This is the outer body of a drone's folding blade that turns anticlockwise seen from above, in a rotor 1.575 m across whose blade pivots stand 50 mm from the shaft; 16,000 are needed a year, at a price that lets a hirer break some. Measured from the pivot and the root's mid-plane, it encloses a ready-made core of PA6-GF30 that has a boss 19 mm across for a 14 mm bush round the pivot, fills the middle of the section, 5.2 mm thick at the root, 3.3 at 160 mm and 1.5 where it ends at 570, and touches the outside with small pips. The root turns between two flat washers 42 mm across that stand 16.1 mm apart. At 2,080 rpm the whole blade pulls with about 5.2 kN and must lift 240 N, in rain and sun.

Price and number rule out laid-up carbon, so the blade is injection-moulded in PA6-GF30 over the warm core, to which it fuses. It is gated at a small flat on the root's end, so the glass fibres lie along the span, the way it is pulled.

The root is 48 mm wide and 15.7 thick, which leaves 0.4 mm between the washers for scatter and swelling. Beside the 14 mm pivot bush, skin and core together see 5,200 / (34 x 15.7) = 10 MPa.

From there the section turns into an aerofoil. The chord is widest at 160 mm, 110 mm at 19 degrees of pitch, and tapers to 14 mm at 6 degrees at the tip, 737.5 mm out. Thickness falls from 9.8 to 2.2 mm over that length. It is thickest at a fifth of the chord, so mass and stiffness lie close behind the lift and the blade resists twisting.

Over the core each face is about a third of the thickness, 5.2 mm at most, and so freezes without voids.

The part in CadQuery (millimetres):

```python
"""Blade CCW. Turns anticlockwise seen from above. Fibre-filled nylon, gated at the root so that the fibres lie along the span; it fuses with its core."""

import math
import cadquery as cq


def polar(r, angle):
    return r * math.cos(math.radians(angle)), r * math.sin(math.radians(angle))


ROTOR_D = 1575
PIVOT_R = 50
ROOT_R = 24
ROOT_T = 15.7
BLADE_SPAN = ROTOR_D / 2 - PIVOT_R
BLADE_ROWS = [(28, 23, 46, 0, 14.7, 0, 0), (50, 23, 47, 1, 14.2, 0, 0.15), (75, 25, 56, 5, 13.5, 1, 0.55), (102, 29, 74, 11, 12, 4, 0.9),
              (130, 33, 98, 18, 10.5, 7, 1), (160, 35, 110, 19, 9.8, 8, 1), (200, 35, 108, 18, 9.4, 8, 1), (260, 33, 99, 16, 8.6, 7, 1),
              (330, 30, 89, 14, 7.7, 6, 1), (410, 26, 78, 12, 6.6, 5, 1), (490, 23, 68, 10, 5.5, 4, 1), (570, 19, 58, 9, 4.4, 3, 1),
              (640, 16, 49, 8, 3.5, 2.5, 1), (690, 12, 41, 7, 2.9, 2, 1), (720, 5, 31, 6, 2.5, 1, 1), (BLADE_SPAN, -8, 14, 6, 2.2, 0, 1)]
BLADE_EDGE, BLADE_CAMBER, ROOT_END = 1, 0.035, ROOT_R - 0.4
BLADE_CREST = 0.2  # of the chord: thickest near the nose, so that mass and stiffness lie close behind the lift and the blade keeps its pitch
BLADE_CORE = [(0.05, 0.95), (0.05, 0.95), (0.04, 0.92), (0.03, 0.7), (0.025, 0.6), (0.025, 0.58), (0.025, 0.57), (0.03, 0.55), (0.035, 0.52), (0.05, 0.46),
              (0.06, 0.4), (0.11, 0.31)]  # from and to, in chords, row by row
CORE_SHARE = 1 / 3
CORE_INSET = 2.4
CORE_BOSS = 19
PIP_D = 3
CORE_PIPS = [(4, 0.12), (4, 0.42), (6, 0.25), (8, 0.25), (10, 0.22)]  # row and share of the chord


def parted(sketch, height, draft):
    """An extrusion that is widest at its parting and drafted both ways."""
    return sketch.extrude(height / 2, taper=draft).mirror("XY", union=True)


def blade_point(row, u, side=0):
    """The point u of the chord behind the leading edge: on the upper face (1), the lower (-1) or the camber line (0)."""
    span, lead, chord, pitch, thick, high, foil = row
    inside = min(max(u, 0), 1)
    aerofoil = 0.5 * (inside / BLADE_CREST) ** 0.5 * ((1 - inside) / (1 - BLADE_CREST)) ** 2
    block = 0.5 * (1 - abs(2 * inside - 1) ** 3) ** 0.5
    half = (thick - BLADE_EDGE * BLADE_CREST) * (foil * aerofoil + (1 - foil) * block) + BLADE_EDGE / 2 * inside
    back, up = u * chord, 4 * foil * BLADE_CAMBER * chord * inside * (1 - inside) + side * half
    cos, sin = polar(1, pitch)
    return cq.Vector(span, lead - back * cos - up * sin, high - back * sin + up * cos)


def blade_section(row):
    chord = [(1 - math.cos(math.pi * k / 10)) / 2 for k in range(11)]
    points = [blade_point(row, u, 1) for u in chord[::-1]] + [blade_point(row, u, -1) for u in chord[1:]]
    return cq.Wire.assembleEdges([cq.Edge.makeSpline(points, parameters=list(range(len(points)))), cq.Edge.makeLine(points[-1], points[0])])


def root_plan(wall=0):
    """Its round end has a small flat for the gate."""
    r, corner, end = ROOT_R - wall, 4 - wall, wall - ROOT_END
    flat = math.sqrt(r**2 - end**2)
    return (
        cq.Workplane("XY")
        .moveTo(0, -r)
        .lineTo(30, -r)
        .tangentArcPoint((corner, corner))
        .lineTo(30 + corner, ROOT_R - 4)
        .tangentArcPoint((-corner, corner))
        .lineTo(0, r)
        .threePointArc(polar(r, 135), (end, flat))
        .lineTo(end, -flat)
        .threePointArc(polar(r, 225), (0, -r))
        .close()
    )


def blade_moulding():
    blade = cq.Workplane(obj=cq.Solid.makeLoft([blade_section(row) for row in BLADE_ROWS]))
    return blade.union(parted(root_plan(), ROOT_T, 1.5))


def core_line(row, start, end, side=0):
    """From edge to edge of the blade's core, along one face or the camber line."""
    inner = [blade_point(row, start + k * (end - start), side * CORE_SHARE) for k in (0.06, 0.3, 0.62, 0.94)]
    return [blade_point(row, start), *inner, blade_point(row, end)]


def core_pips():
    points = [blade_point(BLADE_ROWS[row], u).toTuple()[:2] for row, u in CORE_PIPS]
    return cq.Workplane("XY", origin=(0, 0, -30)).pushPoints(points).circle(PIP_D / 2).extrude(60)


def core_body():
    sections = [cq.Wire.makePolygon(core_line(row, *reach, 1) + core_line(row, *reach, -1)[-2:0:-1], close=True)
                for row, reach in zip(BLADE_ROWS, BLADE_CORE)]
    half = CORE_SHARE * ROOT_T / 2
    return (
        cq.Workplane(obj=cq.Solid.makeLoft(sections, True))
        .union(root_plan(CORE_INSET).extrude(2 * half).translate((0, 0, -half)))
        .union(parted(cq.Workplane("XY").circle(CORE_BOSS / 2), ROOT_T, 1))
    )


result = blade_moulding().cut(core_body()).cut(core_pips())
```
